This is the front of a server's drive tray: it bears the lever, the release button and the load between them, and lets cooling air in. From the middle of its rear face, a lever turns on a 3 mm pin 41.5 mm right and 23 mm forward, with cheeks 10 to 13 mm above and below and a hub of 8.6 mm radius; it must stop at 45 degrees open and 1 degree past shut, and can press the pin back with 590 N. A spring of 0.7 mm wire, coiled 5.3 mm across round the pin, drives the lever open and rests a 13 mm leg, pointing back, against this part. A button 19 mm wide and 17.4 mm high slides 2.5 mm left from its place 15 to 34 mm left, against a spring 4.2 mm across and 13 mm long. Shield fingers above and below need the first 9.5 mm free down to 11.5 mm from mid-height; two more at each side reach 16 mm forward and need the room outside 54 mm from the middle. Four 2.2 mm screws hold it, at 8.7 mm right (6.1 up, 7.1 down) and 48 mm either side (0.5 down); two light pipes, 1.7 x 2.6 mm, arrive 53 mm left, 1.5 and 5.7 mm up. Make 200,000 a year, V-0 rated.

So many seats in one front piece point to a moulding, and I take PC-ABS V0. The body is 31 deep and 26 high. Its first 11.5 mm are stepped in to 11.3 from mid-height, which gives the shield's fingers room to spring.

Two ears, 2.4 thick at the pin, carry it in 3.2 holes. At 590 N each bears 295/(3 x 2.4) = 41 MPa, and the ear runs back to the rear face as a solid plate. Its slanted shoulder stops the open lever; a rib under the lever's tip stops the shut one.

The air ways are drafted 1 degree both ways from a waist, so they can be cored from both ends. One is the button's guide, 21.5 wide for the 19 mm button and its 2.5 stroke. A bridge across it holds the spring in a trough, and a shelf there bears the button's catch. A cradle holds the lever's spring in line for the pin. Two bosses take screws from behind, and two pads 3 thick take the other two heads.

The model, in CadQuery:

```python
"""Bezel."""

import cadquery as cq
from math import cos, radians, sin, tan

DRAFT = 1
SLOPE = tan(radians(DRAFT))
RAIL_IN = 52
RAIL_LOW = 3.5
RAIL_TOP = 21.5
RAIL_MID = (RAIL_LOW + RAIL_TOP) / 2
SCREW_HOLE = 2.5
SCREW_UP = 6.6
POST_SCREW_X = 8.7
END_SCREW_X = 48
POST_SCREWS = [(POST_SCREW_X, RAIL_MID + SCREW_UP), (POST_SCREW_X, RAIL_MID - SCREW_UP)]
FOOT_SCREWS = [(-END_SCREW_X, RAIL_MID), (END_SCREW_X, RAIL_MID)]  # driven from the front, into the feet of the tray's two rails; the post's come from behind, through two ears beside a post of the tray's frame
BOSS_D = 5
PILOT_D = 1.8
UPPER_PIPE, LOWER_PIPE = (16.5, 18.7), (8.5, 14.5)
PIPE_T = 1.7
PIPE_H = 2.6
PIPE_PLAY = 0.1
PIPE_X = -RAIL_IN - PIPE_PLAY - PIPE_T / 2
PIPE_HOLE = (PIPE_T + 2 * PIPE_PLAY, PIPE_H + 2 * PIPE_PLAY)
FINGERS = 12
FINGER_PITCH = 8.75
SLIT_XS = [(i - FINGERS / 2) * FINGER_PITCH for i in range(1, FINGERS)]
MID_Z = 13
BEZEL_X, BEZEL_D, DECK_Z, STEP_Y, FLANGE_X, EDGE_R = 52, 31, 11.3, 11.5, -55.5, 0.6
RECESS_DEEP, RECESS_YS, RIM, RAMPS, RAMP_W, RAMP_L = 1.1, (13.5, 24.7), 2, 9, 1.6, 3.5
PIVOT_X, PIVOT_Y, HUB_ROOM, SIDE_RIB_X = 41.5, 23, 10.4, 54
ROOM_Z, MOUTH_Z, FACE_T, WALL, RIB_T, WEB_T, PLAY = 10, 10.9, 2, 1.7, 1.2, 1.4, 0.2  # its inside
EAR_R, EAR_ZS, EAR_X = 5, (7.2, 9.8), 34.5
BOSS_L, BOSS_TIE, PILOT_L, SCREW_PAD = 9, 1.5, 7.6, 3
FACE_BACK = BEZEL_D - FACE_T
HUB_R = 8.6
BUTT = (13.2, -1)
SWING, OVERTRAVEL = 45, 1  # the shut lever can go a degree further, so that the catch always drops in
ARM_Z = 7
TIP_BACK = 1
TIP_ROOM = 1.2
PIN_D = 3
WIRE_D = 0.7
COIL_R = 2.3
BUTTON_XS = (-34, -15)
BUTTON_Z = 8.7
BARB_Y = 22.5
BARB_H = 0.8
LEDGE_L = 2.5
STROKE = 2.5
CATCH_Y = 27.7
SPRING_D = 4.2
SPRING_FITTED = 13
SPRING_Y = 26.5
GUIDE_XS, GUIDE_RIB = (BUTTON_XS[0] - STROKE, BUTTON_XS[1]), 2
SEAT_X, TROUGH_END, TROUGH_Z, BLADE_T = GUIDE_XS[0], BUTTON_XS[1] - WALL - STROKE - PLAY, SPRING_D / 2 + PLAY, 1.4
SHELF_END = BUTTON_XS[1] - 2 * PLAY  # the catch slides on a shelf while the lever presses on its ramp
TIP_X = BUTTON_XS[1] + 2 * PLAY - PIVOT_X


def block(xs, ys, zs, taper=0, radius=0):
    """A block between two x, two y and two z; with taper, its sides draw in from the first y to the second."""
    section = (
        cq.Workplane("XZ", origin=(0, ys[0], 0))
        .moveTo(sum(xs) / 2, sum(zs) / 2)
        .rect(abs(xs[1] - xs[0]) - 2 * radius, abs(zs[1] - zs[0]) - 2 * radius)
    )
    if radius:
        section = section.offset2D(radius)
    return section.extrude(ys[0] - ys[1], taper=taper)


def around(middle, width):
    return middle - width / 2, middle + width / 2


def swung(x, y):
    """Where a point of the lever lies in the bezel when the lever is wide open."""
    a = radians(SWING)
    return PIVOT_X + x * cos(a) + y * sin(a), PIVOT_Y - x * sin(a) + y * cos(a)


inner, hub_x, blade_x = BEZEL_X - WALL, PIVOT_X - HUB_ROOM, SEAT_X + SPRING_FITTED
leg_x, rib = PIVOT_X + COIL_R + WIRE_D / 2, around(POST_SCREW_X, WALL)
ribs = GUIDE_XS[0] - GUIDE_RIB, GUIDE_XS[1] + GUIDE_RIB
shoulder = swung(BUTT[0] - FACE_T - 1, BUTT[1])

# upper half: the deck under the fingers, and the recessed crown, clear of the lever's cheek
deck = block((-BEZEL_X, EAR_X + WALL), (0, STEP_Y), (0, DECK_Z))
crown = (
    cq.Workplane("XY")
    .moveTo(PIVOT_X, PIVOT_Y - HUB_ROOM)
    .threePointArc((PIVOT_X - HUB_ROOM * cos(radians(45)), PIVOT_Y - HUB_ROOM * sin(radians(45))), (hub_x, PIVOT_Y))
    .lineTo(hub_x, BEZEL_D)
    .lineTo(FLANGE_X, BEZEL_D)
    .lineTo(FLANGE_X, FACE_BACK)
    .lineTo(-BEZEL_X, FACE_BACK)
    .lineTo(-BEZEL_X, STEP_Y)
    .lineTo(PIVOT_X, STEP_Y)
    .close()
    .extrude(MID_Z)
    .edges("|Z").edges(">Y").fillet(EDGE_R)
)
recess = (
    cq.Workplane("XY", origin=(0, 0, MID_Z))
    .polyline([(RIM - BEZEL_X, RECESS_YS[0]), (EAR_X, RECESS_YS[0]), (hub_x, RECESS_YS[1]), (RIM - BEZEL_X, RECESS_YS[1])])
    .close()
    .extrude(-RECESS_DEEP)
    .edges("|Z").edges("<X").fillet(EDGE_R)
    .cut(cq.Workplane("XY").moveTo(PIVOT_X, PIVOT_Y).circle(HUB_ROOM + RIM).extrude(2 * MID_Z))
)
bezel = deck.union(crown).cut(recess)
for x in SLIT_XS[:RAMPS]:  # ramps in line with the shield's slits
    for y, run, deep in ((RECESS_YS[1], RAMP_L, RECESS_DEEP), (STEP_Y, RAMP_L / 2, MID_Z - DECK_Z)):
        bezel = bezel.cut(
            cq.Workplane("YZ", origin=(x, 0, 0))
            .polyline([(y, MID_Z - deep), (y + run, MID_Z), (y, MID_Z)])
            .close()
            .extrude(RAMP_W / 2, both=True)
        )
# pivot ear; its slanted shoulder stops the open lever
ear = (
    cq.Workplane("XY")
    .moveTo(PIVOT_X + EAR_R, PIVOT_Y)
    .threePointArc((PIVOT_X, PIVOT_Y + EAR_R), (PIVOT_X - EAR_R, PIVOT_Y))
    .lineTo(EAR_X, RECESS_YS[0])
    .lineTo(EAR_X, 0)
    .lineTo(BEZEL_X, 0)
    .lineTo(BEZEL_X, shoulder[1] - (BEZEL_X - shoulder[0]) * tan(radians(SWING)))
    .lineTo(*shoulder)
    .close()
    .moveTo(PIVOT_X, PIVOT_Y)
    .circle((PIN_D + PLAY) / 2)
    .extrude(EAR_ZS[1])
)
bezel = bezel.union(ear).mirror("XY", union=True)

# air ways, each drafted both ways from its waist; the button slides in the second
for xs, z, waist in (((-inner, ribs[0]), ROOM_Z, SCREW_PAD), (GUIDE_XS, BUTTON_Z + BARB_H + PLAY, BARB_Y),
                     ((ribs[1], rib[0]), ROOM_Z, BOSS_L), ((rib[1], EAR_X), ROOM_Z, BOSS_L),
                     ((EAR_X - 2 * WALL, leg_x), EAR_ZS[0], BOSS_L), ((leg_x + WEB_T, inner), EAR_ZS[0], SCREW_PAD)):
    for end in (0, BEZEL_D):
        more = abs(end - waist) * SLOPE
        bezel = bezel.cut(block((xs[0] - more, xs[1] + more), (end, waist), (-z - more, z + more), DRAFT, EDGE_R + more))
for xs in ((-inner, ribs[0]), (ribs[1], rib[0]), (rib[1], EAR_X)):  # under the crown, their mouths are higher
    bezel = bezel.cut(block(xs, (BEZEL_D, STEP_Y + WALL), (-MOUTH_Z, MOUTH_Z), DRAFT, EDGE_R))
# three ribs end behind the lever: the web that bears the spring's leg, the middle rib, and the one that stops the tip's overtravel
stop_y = PIVOT_Y + TIP_BACK + (TIP_X + EDGE_R) * tan(radians(OVERTRAVEL))
for xs, y, z in (((EAR_X, BEZEL_X), PIVOT_Y - HUB_R, EAR_ZS[0]), (around(POST_SCREW_X, 3 * WALL), PIVOT_Y - EAR_R, ROOM_Z),
                 ((GUIDE_XS[1] - WALL, ribs[1] + WALL), stop_y, ARM_Z + TIP_ROOM)):
    bezel = bezel.cut(block(xs, (BEZEL_D, y), around(0, 2 * (z + (BEZEL_D - BOSS_L) * SLOPE)), DRAFT))
# a window in the guide's right rib lets air round the back of the button
bezel = bezel.cut(block((GUIDE_XS[1] - WALL, ribs[1] + WALL), (0, BOSS_L), (-BUTTON_Z, BUTTON_Z), DRAFT))
# a cradle on the web holds the lever spring's coil in line for the pin
bezel = bezel.union(block((PIVOT_X - 4.2, leg_x + RIB_T), (BOSS_L, PIVOT_Y - 1), around(0, WALL), DRAFT))
bezel = bezel.cut(
    cq.Workplane("XY").moveTo(PIVOT_X, PIVOT_Y).circle(COIL_R + WIRE_D / 2 + PLAY).extrude(WALL, both=True)
)

# ledges for the button's barbs, and a bridge with the trough that holds its spring squeezed and the catch's shelf; the button's blade enters by a slot
(left, right), bridge_zs = around(sum(GUIDE_XS) / 2, GUIDE_XS[1] - GUIDE_XS[0] + GUIDE_RIB), around(0, 2 * (TROUGH_Z + WEB_T))
for s in (-1, 1):
    bezel = bezel.union(block((left, right), (BARB_Y, BARB_Y + LEDGE_L), (s * (BUTTON_Z + PLAY), s * (ROOM_Z + 1))))
bezel = (
    bezel
    .union(block((left, TROUGH_END), (BARB_Y, FACE_BACK - PLAY), bridge_zs, DRAFT))
    .union(block((left, SHELF_END), (BARB_Y, CATCH_Y - PLAY), bridge_zs, DRAFT))
    .union(block((TROUGH_END - WALL, right), (BARB_Y - WEB_T, stop_y), bridge_zs))
)
for xs, z in (((SEAT_X, blade_x + 0.5), TROUGH_Z), ((blade_x, SHELF_END + 1), BLADE_T / 2 + PLAY)):
    bezel = bezel.cut(block(xs, (FACE_BACK, SPRING_Y - TROUGH_Z - PLAY), (-z, z), DRAFT))

# bosses for the post's screws, and pads for the heads of the feet's, tied to the walls beside them
bosses = (
    cq.Workplane("XZ", origin=(0, BOSS_L, 0))
    .pushPoints([(x, z - MID_Z) for x, z in POST_SCREWS])
    .circle(BOSS_D / 2)
    .extrude(BOSS_L, taper=DRAFT)
)
tie = block(around(POST_SCREW_X, BOSS_D - 1), (BOSS_L, 0), around(POST_SCREWS[1][1] - MID_Z - BOSS_TIE, BOSS_D - 1), DRAFT)
bezel = bezel.union(bosses.union(tie))
for x, z in FOOT_SCREWS:
    bezel = bezel.union(block(around(x, BOSS_D + BOSS_TIE), (0, SCREW_PAD), around(z - MID_Z, BOSS_D + 1), radius=1))
for screws, d in ((POST_SCREWS, PILOT_D), (FOOT_SCREWS, SCREW_HOLE)):
    bezel = bezel.cut(
        cq.Workplane("XZ").pushPoints([(x, z - MID_Z) for x, z in screws]).circle(d / 2).extrude(PILOT_L, both=True)
    )

# side ribs back the shield's side fingers; on the left they carry the light pipes to two windows
pitch = UPPER_PIPE[1] - LOWER_PIPE[1]
for z in (RAIL_LOW + RIB_T / 2, *(LOWER_PIPE[1] + (i - 0.5) * pitch for i in range(3))):
    bezel = bezel.union(block((-SIDE_RIB_X, -BEZEL_X), (PLAY, FACE_BACK), around(z - MID_Z, RIB_T)))
for z in (RAIL_LOW + RIB_T / 2, RAIL_MID - pitch, RAIL_MID + pitch, RAIL_TOP - RIB_T / 2):
    bezel = bezel.union(block((BEZEL_X, SIDE_RIB_X), (PLAY, BOSS_L), around(z - MID_Z, RIB_T)))
for z in (UPPER_PIPE[1], LOWER_PIPE[1]):
    bezel = bezel.cut(block(around(PIPE_X, PIPE_HOLE[0]), (FACE_BACK, BEZEL_D), around(z - MID_Z, PIPE_HOLE[1])))

result = bezel
```
